This part covers the pump outlet on top of a pool robot. 10.5 m³ of water an hour leaves upward through it, still swirling from an impeller. Take out the swirl, which can bring up to 0.14 N m, and keep a 12 mm test finger out.

Heights are from the top face of the cover's collar:
- The collar's bore is 60.4 mm, and its underside is at −4.4.
- A flow guide ends at −7.9, with a bore of 55.2 mm there that widens slightly downward. Its top edge has six slots, 2.6 wide and 3 deep, one every 60°.
- The impeller's hub ends at −33.4.

Service staff must get it out from above with a flat screwdriver, to clear the impeller. It carries the label's accent colour, unpainted, and lives in sun and chlorinated water. Quantity: 60,000 a year.

Coloured ASA stands the sun without paint, and injection moulding makes bars, vanes and snap in one piece.

A 63 mm ring rests on the collar. Below it two 10 mm lengths of bead, 61.1 mm across, snap under the 60.4 mm bore, 0.35 mm a side: enough to hold. A bead all round wouldn't prise out, because the spokes brace the ring, and a square upper face would lock under the collar. So the two lengths lie opposite each other and midway between spokes, and their upper faces slope at 45°. The rim lies flat on the collar, which would leave a screwdriver no gap, so its underside has a notch over each length, 8 mm wide, 1.2 mm high and 1.3 mm deep.

A screwdriver blade of 5.5 × 1 mm, turned in one notch and then in the other, lifts the rim by up to 5.5 − 1.2 = 4.3 mm, enough to get hold of it. To let a bead in, the ring gives 0.35 mm midway along the 30 mm between spokes: as a beam held at both ends, about 70 N. Up the 45° slope, with friction of 0.3, that takes 70 × 1.3 / 0.7 = 130 N of lift, or 130 N × 5.5 mm = 0.7 N m on the blade. The ring's curve adds to that, but a hand can turn a screwdriver with about 3 N m. Two slides, one facing each length, form the notch and the groove above the bead.

Six spokes, 1.4 mm wide, and two hexagons divide the opening. The largest gap is the middle hexagon at 11.6 mm, which stops the test finger. Each spoke runs on downward as a thin vane to −17.4, which straightens the jet and stays 16 mm above the hub. The vanes end about 0.5 mm short of the guide's bore, so they don't jam in it. Six keys enter the guide's slots by 2.5 mm and take the torque: 0.14 N m at 28 mm is 5 N, shared between them.

CAD program (build123d, mm):

```python
"""Grille."""

import math
from functools import cache
from build123d import *

DRAFT = 0.7
GRILLE_R = 31.5
BORE_R = 28
GRILLE_SEAT = 229.4
GRILLE_TOP = 232.5
VANE_FOOT = 212


def tan(degrees):
    return math.tan(math.radians(degrees))


def polar(r, degrees, at=(0, 0)):
    return at[0] + r * math.cos(math.radians(degrees)), at[1] + r * math.sin(math.radians(degrees))


def outline(corners, inset=0.0):
    """A closed wire through corners (x, y) or (x, y, radius), moved inward by inset."""
    points = [Vector(c[0], c[1]) for c in corners]
    turn = math.copysign(1, sum(a.cross(b).Z for a, b in zip(points, points[1:] + points[:1])))
    spans = []
    for k, p in enumerate(points):
        u, v = (p - points[k - 1]).normalized(), (points[(k + 1) % len(points)] - p).normalized()
        n, m = (Vector(-w.Y, w.X) * turn for w in (u, v))
        p = p + (n + m) * (inset / (1 + n.dot(m)))
        if len(corners[k]) < 3:
            spans.append((p, None, p))
            continue
        r = corners[k][2] - inset * math.copysign(1, u.cross(v).Z * turn)
        half = math.acos(u.dot(v)) / 2
        spans.append((p - u * r * math.tan(half), p + (v - u).normalized() * r * (1 / math.cos(half) - 1), p + v * r * math.tan(half)))
    edges = []
    for (a, mid, b), after in zip(spans, spans[1:] + spans[:1]):
        edges += [Edge.make_three_point_arc(a, mid, b)] if mid is not None else []
        edges.append(Edge.make_line(b, after[0]))
    return Wire(edges)


def oblong(w, l, r=0, at=(0, 0)):
    return [(at[0] + i * w / 2, at[1] + j * l / 2, r)[:3 if r else 2] for i, j in ((1, 1), (-1, 1), (-1, -1), (1, -1))]


def prism(corners, z0, z1, draft=DRAFT, inset=0.0, on=Plane.XY):
    """The outline at z0, drawn to z1 and narrowing by the draft."""
    ends = [Pos(0, 0, z) * outline(corners, inset + abs(z - z0) * tan(draft)) for z in (z0, z1)]
    return on.location * (Solid.make_loft(ends, ruled=True) if draft else Solid.extrude(Face(ends[0]), (0, 0, z1 - z0)))


def turned(corners, at=(0, 0)):
    """A profile of (r, z) revolved about Z."""
    return Pos(*at) * Solid.revolve(Face(Plane.XZ * outline(corners)), 360, Axis.Z)


def around(shape, count, start=0.0):
    return [Rot(0, 0, start + 360 * k / count) * shape for k in range(count)]


@cache
def make_grille():
    """Built on its seat. Two lengths of bead snap under the cover's collar; with the grille prised out, the impeller lifts out through the hole."""
    top, foot, bar = GRILLE_TOP - GRILLE_SEAT, 222 - GRILLE_SEAT, 1.4
    ring = [(BORE_R + 0.2, foot), (BORE_R + 1.8, foot), (BORE_R + 2.1, 0), (GRILLE_R, 0), (GRILLE_R - 0.1, top - 1), (GRILLE_R - 1, top), (BORE_R + 0.6, top), (BORE_R, top - 0.6)]
    bead = [(BORE_R + 1.7, foot + 0.1), (BORE_R + 2.55, foot + 2), (BORE_R + 2.55, foot + 2.55), (BORE_R + 1.7, foot + 3.4)]  # slopes at 45 degrees under the collar, so that it slips out
    with BuildPart() as grille:
        add(around(prism([(7, -bar / 2), (BORE_R + 1, -bar / 2), (BORE_R + 1, bar / 2), (7, bar / 2)], top - 0.6, -5), 6, 30))
        add(around(prism([(7, -0.62), (BORE_R - 0.9, -0.62), (BORE_R - 0.9, 0.62), (7, 0.62)], -4.9, VANE_FOOT - GRILLE_SEAT, 0.55), 6, 30))  # the spokes run on as vanes that take the swirl out of the jet
        add(around(prism(oblong(3, 1.2, 0, (BORE_R + 0.2, 0)), -4.9, foot - 3, 0.55), 6, 30))  # they key into the flow guide
        for r in (7.5, 19):
            hexagon = [polar(r, 30 + 60 * k) for k in range(6)]
            add(prism(hexagon, top - 0.6, -5, DRAFT, -bar / 2) - prism(hexagon, top, -6, -DRAFT, bar / 2))
        add(turned(ring) - around(prism(oblong(4, 8, 0, (BORE_R + 4.2, 0)), -1, 1.2), 2))  # notches for a screwdriver
        add(around(turned(bead) & prism(oblong(10, 10, 0, (BORE_R + 2, 0)), foot, 0, 0), 2))  # under the notches, midway between spokes
    return grille.part


result = make_grille()
```
